In a planetary gearbox, each planet gear turns on a fixed 6 mm pin between two steel plates that stand 13.7 mm apart. This part lies at each end of the planet, keeps it and its needle cage off the plates, and may turn freely. The planet is 13 mm wide, with a 10 mm bore chamfered to 10.6 mm and tooth roots 15.1 mm across. A sun gear's tips pass 7.6 mm from the pin's axis. The teeth are straight, so side loads are slight; the planet turns at 54 rpm in grease, for life. The planet should keep about 0.1 mm of end play in all. The gearbox uses six, which makes 60,000 a year.

The two gaps share 0.7 mm. Taking off 0.1 mm of end play leaves 0.3 mm for each washer.

At that thickness the washer is blanked from strip, which suits 60,000 a year. Both faces rub on steel for the gearbox's life, so it is 16MnCr5, case-hardened after blanking and then ground flat to thickness. Grinding comes last because thin rings warp in hardening.

The bore is 6.1 mm, 0.1 mm over the pin, so the washer can turn and spread its wear. The outside is 13 mm. That covers the end of the needle cage and overlaps the planet's side face by 1.2 mm all round beyond the bore's chamfer. It also stays inside the tooth roots and 1.1 mm clear of the sun.

The part in OpenSCAD (millimetres):

```openscad
// Output washer.

$fn = 96;

pin2_d = 6;
washer2_d = 13;
washer_t = 0.3;
washer_play = 0.1;

eps = 0.01;

bore = pin2_d + washer_play;
outer = washer2_d;
length = washer_t;

difference() {
    cylinder(d = outer, h = length);
    translate([0, 0, -eps])
        cylinder(d = bore, h = length + 2 * eps);
}
```
